At the front of an actuator's tube, a head must guide and wipe a 30 mm push rod and also take the blow of the outer stop. From the tube's end, which is 45 mm across, the tube has a plain 40.5 mm bore 12 mm deep, then a 40 × 1.5 thread down to 24 mm; an M3 set screw comes through its wall 6 mm from the end. The rod runs in a pressed bush, 30 × 34 × 25 mm, whose inner end must lie 23 mm inside the tube, where a collar can strike it outward with 15 kN. A wiper of 30 × 38 × 5 mm faces the weather. The head must come off for service; 1,500 a year.

Bush, wiper, pilot and thread all share one axis, so the head is turned from 6061-T6 bar.

The bush goes in from the inner end until it meets a step 2 mm outside the tube, where the bore narrows to 31 mm. That step takes the stop's blow, so the press fit doesn't have to. From there 15 kN runs back to the thread through the neck beside it, 37.8 mm outside and 34 mm inside, at 70 MPa.

A 40.4 mm pilot centres the head before the thread, which engages for 9 mm, or six turns. A groove 4 mm wide and 39 mm across lies under the set screw, so the mark it leaves can't jam the pilot when the head is unscrewed.

Outside the tube the head is 14 mm long and flush at 45 mm, with the wiper pressed into its front face.

A smooth round gives a spanner no hold to break the thread's removable locking compound, so the rim has two opposite holes for a 5 mm pin spanner, 5.2 mm across, 4 mm deep and centred 5.5 mm from the tube's end. There, between the bush's step and the wiper's seat, the wall is 7 mm thick, and 3 mm of it stays under each hole.

CAD program (CadQuery, mm):

```python
"""Guide head."""

import cadquery as cq

LEAD_IN = 0.5
RELIEF_W = 3
RELIEF_UNDER = 2.2
TUBE_D = 45
HEAD_L = 14
HEAD_PILOT_D, HEAD_PILOT_L, HEAD_PLAY = 40.5, 11, 0.1
HEAD_THREAD, HEAD_SPIGOT_L = 40, 23
HEAD_FLAT_D, HEAD_FLAT_W = 39, 4  # groove under the set screw
LOCK_BACK = 6
ROD_D = 30
GUIDE_BUSH = (ROD_D, 34, 25)  # ISO 3547, as pressed into its H7 seat
WIPER = (ROD_D, 38, 5)
SPANNER_HOLE_D, SPANNER_HOLE_L, SPANNER_AT = 5.2, 4, 5.5  # for a 5 mm pin spanner, between the bush's step and the wiper's seat


def outline(corners):
    """The points of a turned half section, from corners (diameter, z) or (diameter, z, chamfer)."""
    spots = [cq.Vector(c[0] / 2, c[1]) for c in corners]
    points = []
    for k, corner in enumerate(corners):
        if len(corner) == 2:
            points.append(spots[k])
        else:
            points += [spots[k] + (other - spots[k]).normalized() * corner[2] for other in (spots[k - 1], spots[(k + 1) % len(spots)])]
    return [(p.x, p.y) for p in points]


def head_section():
    """From the tube's end."""
    pilot, neck, bush = HEAD_PILOT_D - HEAD_PLAY, HEAD_THREAD - RELIEF_UNDER, GUIDE_BUSH[2] - HEAD_SPIGOT_L
    return [(GUIDE_BUSH[1], -HEAD_SPIGOT_L, LEAD_IN), (HEAD_THREAD, -HEAD_SPIGOT_L, 1), (HEAD_THREAD, -HEAD_PILOT_L - RELIEF_W), (neck, -HEAD_PILOT_L - RELIEF_W), (neck, -HEAD_PILOT_L), (pilot, -HEAD_PILOT_L),
            (pilot, -LOCK_BACK - HEAD_FLAT_W / 2), (HEAD_FLAT_D, -LOCK_BACK - HEAD_FLAT_W / 2), (HEAD_FLAT_D, -LOCK_BACK + HEAD_FLAT_W / 2), (pilot, -LOCK_BACK + HEAD_FLAT_W / 2),
            (pilot, 0), (TUBE_D, 0, 0.2), (TUBE_D, HEAD_L, 1.2), (WIPER[1], HEAD_L, 0.3), (WIPER[1], HEAD_L - WIPER[2]), (ROD_D + 1, HEAD_L - WIPER[2]), (ROD_D + 1, bush), (GUIDE_BUSH[1], bush)]


spanner_hole = (
    cq.Workplane("YZ", origin=(TUBE_D / 2 - SPANNER_HOLE_L, 0, SPANNER_AT))
    .circle(SPANNER_HOLE_D / 2)
    .extrude(2 * SPANNER_HOLE_L)
)

head = (
    cq.Workplane("XZ")
    .polyline(outline(head_section()))
    .close()
    .revolve(360, (0, 0, 0), (0, 1, 0))
    .cut(spanner_hole)
    .cut(spanner_hole.mirror("YZ"))
)

result = head
```
